Each lift arm of a mower swings on a shaft that also leads two 5.2 mm cables into the machine; it takes up to 262 N m from a crank and, in a spot turn, 121 N m of bending at the outer bush, and 40 are needed a year. Measured outward from the mower's middle, the crank hub has a 25 mm bore with an 8 mm keyway and spans 27.8 to 74.2 mm, two flanged 25 mm plastic bushes span 74.5 to 166.5 mm, and the arm is a steel tube of 32 × 4 mm with its axis at 240 mm and a 25 mm hole in the near wall. The shaft must be welded to the arm, keep the arm from sliding either way, and go in from the outside.

The shaft is turned from S355 bar, which is strong enough and still welds to the arm. A 12 mm bore passes both cables side by side, 10.5 mm together, and opens to 15 mm where they turn into the arm.

At 25 mm outside, the outer bush section sees 84 MPa in bending and 91 MPa in torsion, about 178 MPa combined.

- **Arm end:** a 24.9 mm spigot enters the tube's wall. The cone beside it leaves a groove for the weld.
- **End stops:** a 31 mm collar bears on the outer bush's flange with 0.3 mm play. A circlip groove at the inner end holds the crank, and so the shaft.
- **Keyway:** 8 × 45 mm, milled 4 mm deep. Over its 37 mm of straight flank the key presses with about 190 MPa.

The bearing diameter is 0.06 mm under size to turn freely in plastic.

The model, in CadQuery:

```python
"""Pivot shaft."""

import cadquery as cq

HULL_HALF = 165
SHAFT_D, SHAFT_COLLAR, SHAFT_BORE, SHAFT_MOUTH, SHAFT_IN, SHAFT_OUT = 25, 31, 12, 15, 24, 232  # its mouth is flared where the cables turn into the arm
BUSH_FLANGE = 1.5
SHAFT_SHOULDER, SHAFT_NECK = HULL_HALF + BUSH_FLANGE + 0.3, 222
CRANK_X = 51
CRANK_HUB = 46.4
CLIP_X, CLIP_GROOVE, CRANK_KEY_AT = CRANK_X - CRANK_HUB / 2 - 1.3, 23.9, CRANK_X + 0.5  # groove DIN 471
CRANK_KEY = (8, 45)
IN_SHAFT = {6: 3.5, 8: 4}


def turned(profile):
    """The half section of a turned piece, from points (diameter, z)."""
    return cq.Workplane("XZ").polyline([(d / 2, z) for d, z in profile]).close()


def key_seat(d, size, z):
    """The floor of a keyway in the +x side of a shaft along z."""
    return cq.Workplane(cq.Plane(origin=(d / 2 - IN_SHAFT[size[0]], 0, z), xDir=(0, 0, 1), normal=(1, 0, 0)))


d, bore, spigot = SHAFT_D - 0.06, SHAFT_BORE, SHAFT_D - 0.1
shaft = turned([
    (bore + 1, SHAFT_IN), (d - 1, SHAFT_IN), (d, SHAFT_IN + 0.5), (d, CLIP_X), (CLIP_GROOVE, CLIP_X), (CLIP_GROOVE, CLIP_X + 1.3), (d, CLIP_X + 1.3),
    (d, SHAFT_SHOULDER), (SHAFT_COLLAR, SHAFT_SHOULDER), (SHAFT_COLLAR, SHAFT_NECK - 3), (spigot, SHAFT_NECK), (spigot, SHAFT_OUT - 0.5), (spigot - 1, SHAFT_OUT),
    (SHAFT_MOUTH, SHAFT_OUT), (bore, SHAFT_OUT - (SHAFT_MOUTH - bore) / 2), (bore, SHAFT_IN + 0.5),
]).revolve(360, (0, 0), (0, 1))
keyway = key_seat(SHAFT_D, CRANK_KEY, CRANK_KEY_AT).slot2D(*CRANK_KEY[::-1]).extrude(5)

result = shaft.cut(keyway)
```
